We need the roof and outer wall of a crawler's right track frame, 200 a year. Measure x outboard from the track's middle, y from the sprocket's axle, z from the ground.

- The inner wall's face stands at x = -54, from y = 160 to 1,050.
- Three Ø25 roller shafts enter from below at y = 275, 510, 745, z = 93. Each has a flat 9 above its axis and reaches 4.5 into your wall. One may carry 6 kN, half at each end. The rollers need 108 between walls.
- The idler (y = 1,020, z = 155, radius 116) and track horns 57 across pass through the roof. The idler comes back 55.
- Guide tabs, 25 × 10: z = 187.5 at y = 850, 935, 1,020; z = 122.5 at the last two.
- A grease valve at y = 484, z = 180 needs access and a cover on two M6, 90 apart.
- A skid takes M6 at y = 315 and 585.
- Keep between z = 65 and 245.

The brake can't close deep channels.

The roof and one wall make an angle with a single bend, which the brake can do. The inner wall is welded on later. The piece is laser cut from 6 mm S355 and bent to an inside radius of 14, and its M6 holes are tapped. The roof's slot is cut only after bending: in the flat its edge lies 23 from the bend line, and even a 50 mm die bears at 25, so the strip beside an open slot would drop into the die.

The wall spans z = 70 to 230, with its inner face at x = 54, which gives the rollers their 108. Each shaft slot is open at the bottom, 25.4 wide, with a 3 mm lead-in, so a roller is lifted straight in. Its top lies at z = 102, on the shaft's flat. Half of 6 kN on 17.3 × 4.5 mm gives 39 MPa.

The roof's slot is 60 wide, for the horns, and runs from y = 866 out through the end, so the idler can slide in. The tab slots are 25.5 × 10.5. The tabs can be plug welded from outside, which keeps beads off the guides. A 30 mm window admits the grease gun and a socket.

The model, in CadQuery:

```python
"""Right side frame."""

import cadquery as cq

AXLE_Z = 155  # sprocket and idler; also the radius over the tread
PITCH = 60
LINKS = 48
TEETH = 14
CENTRES = (LINKS - TEETH) * PITCH / 2
BAND_IN = 118
WALL, BEND_R = 6, 14
FRAME_W, FRAME_BOTTOM, FRAME_TOP = 120, 70, 230
FRAME_START, FRAME_END, NOSE = 160, 1050, 35
PLATE_T = 10  # inner wall, end plate, gussets and guides
INSIDE = FRAME_W / 2 - WALL
SLOT_W, SLOT_START = 60, 866  # for the idler, which comes back 55 at most, as a slack track gives no recoil
SKID_Y = 450
SKID_HOLES = 270
ROLLER_D = 112
ROLLER_Y = (275, 510, 745)
ROLLER_Z = AXLE_Z - BAND_IN + ROLLER_D / 2
SHAFT_SLOTS = [(y, FRAME_BOTTOM) for y in ROLLER_Y]
SHAFT_FLAT, SHAFT_SLOT_PLAY, SHAFT_SLOT_LEAD, SHAFT_SLOT_R = 9, 0.2, 3, 4  # the flat, from the axis, bears on the top of a slot in each wall
YOKE_PLAY = 1.5  # above, below and at each side
ARM_H = 52
ARM_L = 130
YOKE_T = 20
YOKE_Y = CENTRES - ARM_L - YOKE_T
GUIDE_Z = [AXLE_Z + way * (ARM_H / 2 + YOKE_PLAY + PLATE_T / 2) for way in (-1, 1)]
TAB_L = 25
TAB_PLAY = 0.25
TAB_Y = (850, 935, 1020)
TAB_SLOT = (TAB_L + 2 * TAB_PLAY, PLATE_T + 2 * TAB_PLAY)
TABS = [(y, GUIDE_Z[0]) for y in TAB_Y[1:]] + [(y, GUIDE_Z[1]) for y in TAB_Y]
ROLLER = dict(bearing=(25, 52, 15))
TENSION_Z = 180
TENSION_TRAVEL = 55
SPRING_L = 294
SEAT_T = 12
SEAT_Y = YOKE_Y - SPRING_L - SEAT_T
CYLINDER_HEAD = 12
CYLINDER_Y = SEAT_Y - CYLINDER_HEAD
ROD_HEAD = (36, 30)
ROD_Y = CYLINDER_Y - TENSION_TRAVEL - ROD_HEAD[1]
VALVE_AT = 17
WINDOW_D, WINDOW_Y = 30, ROD_Y + VALVE_AT  # for the grease gun, and the valve's socket spanner
HATCH_HOLES = 90


def both_sides(half):
    """A closed outline from its half at positive first coordinates."""
    return half + [(-a, b) for a, b in reversed(half) if a]


def shaft_slot():
    """The seat of a roller's shaft, upward from the wall's lower edge."""
    half = ROLLER["bearing"][0] / 2 + SHAFT_SLOT_PLAY
    outline = both_sides([(half + SHAFT_SLOT_LEAD, 0), (half, SHAFT_SLOT_LEAD), (half, ROLLER_Z + SHAFT_FLAT - FRAME_BOTTOM)])
    return cq.Sketch().polygon(outline + outline[:1]).vertices(">Y").fillet(SHAFT_SLOT_R).reset()


# top and outer wall, bent from one plate
outer_r = BEND_R + WALL
frame = (
    cq.Workplane("XZ", origin=(0, FRAME_START, 0))
    .moveTo(-INSIDE, FRAME_TOP)
    .lineTo(FRAME_W / 2 - outer_r, FRAME_TOP)
    .tangentArcPoint((outer_r, -outer_r))
    .lineTo(FRAME_W / 2, FRAME_BOTTOM)
    .lineTo(INSIDE, FRAME_BOTTOM)
    .lineTo(INSIDE, FRAME_TOP - outer_r)
    .tangentArcPoint((-BEND_R, BEND_R))
    .lineTo(-INSIDE, FRAME_TOP - WALL)
    .close()
    .extrude(FRAME_START - FRAME_END)
    .edges("|X and >Y and <Z")
    .chamfer(NOSE)
)

# openings in the wall
shaft_slots = cq.Workplane("YZ").pushPoints(SHAFT_SLOTS).placeSketch(shaft_slot()).extrude(FRAME_W)
tab_slots = cq.Workplane("YZ").pushPoints(TABS).rect(*TAB_SLOT).extrude(FRAME_W)
window = (
    cq.Workplane("YZ")
    .center(WINDOW_Y, TENSION_Z)
    .circle(WINDOW_D / 2)
    .rarray(HATCH_HOLES, 1, 2, 1)
    .circle(6 / 2)
    .extrude(FRAME_W)
)
frame = frame.cut(shaft_slots).cut(tab_slots).cut(window)

# openings in the top
top = cq.Workplane("XY", origin=(0, 0, FRAME_TOP))
idler_slot = top.center(0, FRAME_END).slot2D(2 * (FRAME_END - SLOT_START), SLOT_W, 90).extrude(-WALL)
skid_holes = (
    cq.Workplane("XY", origin=(0, SKID_Y, FRAME_TOP))
    .rarray(1, SKID_HOLES, 1, 2)
    .circle(6 / 2)
    .extrude(-WALL)
)
frame = frame.cut(idler_slot).cut(skid_holes)

result = frame
```
